A robot's casualty tray rests on two brackets, and this beam hands the tray's load to one of them through four removable 10 mm pins. It runs between end plates 610 mm apart inside, which have 5.5 mm holes 16 and 52 mm above the tray's lower edge; the tray's skin lies on it at 70 mm. The pins cross the bracket, which stands flat beside the beam, 22 mm below the tray's lower edge, at 140 and 65 mm forward and 85 and 160 mm rearward of mid-length; the beam carries 600 N spread along it, or 300 N at either end, and six are needed a year.

The pins lie below the tray, so the beam grows a keel. The upper part is 70 mm high and 610 mm long and fits between the end plates. The keel reaches 40 mm lower over the middle 360 to 410 mm, and has 10.1 mm holes for the pins. All is one 10 mm plate of 6061, with no joint between beam and keel.

Four windows of 124 × 52 mm above and three pockets through the keel save mass. Around each pin solid metal remains. The pins press lightly: even 600 N on one is 6 MPa.

The ends beyond the pins work hardest, since they overhang. With 300 N at the front end, two chords share the shear across a window. The lower one is only 8 mm deep, but the keel leaves just 67 mm of it free, against 124 mm of the 10 mm top chord. So it is the stiffer and takes about 230 N, which bends it to 230 × 33.5 / 107 = 72 MPa; the top chord's 70 N bend that to 70 × 62 / 167 = 26 MPa. That leaves room for rough handling.

Two M5 threads in each end hold the end plates. The skin only rests on this beam, so its top edge has no threads.

The part in CadQuery (millimetres):

```python
"""Tray stringer."""

import cadquery as cq


def grid(xs, ys):
    return [(x, y) for x in xs for y in ys]


def both(*sizes):
    return [sign * size for size in sizes for sign in (-1, 1)]


TAP_DEPTH = {3: 9, 4: 13, 5: 14, 6: 17, 8: 21, 10: 26}
TRAY_LONG = 630
TRAY_HIGH = 70
TRAY_RAIL = 10
RAIL_SCREWS = (16, 52)
TRAY_PINS = grid((-455, -380, -230, -155), [-22])


def oblong(x0, x1, y0, y1, radius):
    return (
        cq.Workplane("XY", origin=(x0, y0, 0))
        .box(x1 - x0, y1 - y0, TRAY_RAIL, centered=False)
        .edges("|Z")
        .fillet(radius)
    )


def tray_beam(*keel):
    """A beam between the end rails: x is up, y along the tray from its middle."""
    half = TRAY_LONG / 2 - TRAY_RAIL
    upper = [*keel, (0, half), (TRAY_HIGH, half)]
    beam = (
        cq.Workplane("XY")
        .polyline(upper + [(x, -y) for x, y in reversed(upper)])
        .close()
        .extrude(TRAY_RAIL)
    )
    (x0, _), (x1, y1) = keel
    beam = (
        beam.edges("|Z")
        .edges(cq.selectors.BoxSelector((x0 - 1, -y1 - 1, -1), (x1 + 1, y1 + 1, TRAY_RAIL + 1)))
        .fillet(10)
    )
    for sign in (-1, 1):
        threads = (
            cq.Workplane("XZ", origin=(0, sign * half, 0))
            .pushPoints(grid(RAIL_SCREWS, [TRAY_RAIL / 2]))
            .circle(5 / 2)
            .extrude(sign * TAP_DEPTH[5])
        )
        beam = beam.cut(threads)
    return beam


stringer = tray_beam((-40, 180), (0, 205))
for y in both(70, 210):
    stringer = stringer.cut(oblong(8, 60, y - 62, y + 62, 12))
for a, b in ((-146, -99), (-71, 51), (79, 126)):
    stringer = stringer.cut(oblong(-32, -2, a, b, 10))
pins = (
    cq.Workplane("XY")
    .pushPoints([(z, -x - TRAY_LONG / 2) for x, z in TRAY_PINS])
    .circle(10.1 / 2)
    .extrude(TRAY_RAIL)
)
stringer = stringer.cut(pins)

result = stringer
```
